Two of these pieces meet on the centreline of a sidewalk robot and together form its rear bumper, which guards a 540 mm wide cargo box and must not stand out past the wheels, 617 mm over all. A bracket holds the bumper at two levels 64 mm apart, with its outermost support 79 mm from the centreline on each side. The bumper must take 400 N from behind at any point, out to its very end, without staying bent, and it lives in rain and road salt; 800 pieces are needed a year.

The bracket offers two levels, so a hairpin suits: one tube runs out along the upper level, turns, and comes back along the lower. It has a single bend and no loose ends to catch a coat. Two identical halves, butt-welded on the centreline, make a closed loop, and each is short enough to bend easily.

The levels set the bend at a 32 mm centreline radius. Straight legs of 256 mm bring the outside to 297 mm from the centre: 27 mm beyond the box and 11 mm inside the wheels.

The end stands 209 mm outside its support, so 400 N bends the pair of legs by 84 N m. With 18 × 1.2 mm tube each leg offers 250 mm³, which makes 168 MPa. S355 leaves a factor of two, and even one leg alone would stay just under yield. Steel also welds readily to a steel bracket. Powder coat keeps the salt off.

The part in CadQuery (millimetres):

```python
"""Rear bumper half: x runs outward from the robot's centreline, y from level to level and z to the rear."""

import cadquery as cq

BUMPER_W = 594
BUMPER_TUBE = 18
BUMPER_WALL = 1.2
BUMPER_R = 32

bumper_leg = (BUMPER_W - BUMPER_TUBE) / 2 - BUMPER_R

hairpin = (
    cq.Workplane("XY")
    .moveTo(0, BUMPER_R)
    .lineTo(bumper_leg, BUMPER_R)
    .threePointArc((bumper_leg + BUMPER_R, 0), (bumper_leg, -BUMPER_R))
    .lineTo(0, -BUMPER_R)
)

half = (
    cq.Workplane("YZ")
    .center(BUMPER_R, 0)
    .circle(BUMPER_TUBE / 2)
    .circle(BUMPER_TUBE / 2 - BUMPER_WALL)
    .sweep(hairpin)
)

result = half
```
